Feed is poured into a boat's drum through an opening in its shell. Design the lid's main sheet.

The shell is 430 mm outside. The opening is 238 mm along the drum and 61.5 degrees round it. A sponge gasket, 4 mm thick and 14 mm wide, is stuck round the opening, starting at its edge. It should be squeezed by about a third, and pushes back with roughly 0.03 N/mm², some 420 N in all. Feed adds about 70 N when the lid is at the bottom.

Two hinges sit on one lengthwise edge and two clamps on the other, each pair 188 mm apart. Two curved ribs inside keep the lid's shape; each lies 24 mm in from an end. One person opens it by hand. It turns with the drum, in rain and sun. 200 a year.

To squeeze the gasket evenly, the lid has to follow the drum's curve. It is rolled to an inside radius of 217.7 mm about the drum's own axis. That leaves 2.7 mm for the 4 mm sponge, a squeeze of 32%.

It overlaps the opening by 16 mm on every side: 14 mm for the gasket and 2 mm to spare. That makes it 270 mm long and 70 degrees round.

Hinges and clamps hold it at four points only, while the sponge pushes all along the edges. The ribs keep the curve, but between the clamps the sheet must stay straight by itself. I therefore use 2 mm, which is 4.6 times as stiff in bending as 1.2 mm. The lid sheet still weighs only about 1.1 kg.

Stainless 304 is laser-cut flat, rolled and tumbled to take off the sharp edges. Ribs and hinges are welded to it.

The model, in CadQuery:

```python
"""Hatch."""

import math

import cadquery as cq

DRUM_D = 430
DRUM_R = DRUM_D / 2
HATCH_L, HATCH_FROM, HATCH_TO = 270, 197, 267
HATCH_T = 2
HATCH_SEAL_T = 4
HATCH_SQUEEZE = 1.3
HATCH_R = DRUM_R + HATCH_SEAL_T - HATCH_SQUEEZE


def polar(radius, angle):
    a = math.radians(angle)
    return radius * math.cos(a), radius * math.sin(a)


def sector(radius, t, start, end):
    """A strip of a ring between two angles, from that radius outward."""
    middle = (start + end) / 2
    return (
        cq.Workplane("XY")
        .moveTo(*polar(radius, start))
        .threePointArc(polar(radius, middle), polar(radius, end))
        .lineTo(*polar(radius + t, end))
        .threePointArc(polar(radius + t, middle), polar(radius + t, start))
        .close()
    )


result = sector(HATCH_R, HATCH_T, HATCH_FROM, HATCH_TO).extrude(HATCH_L)
```
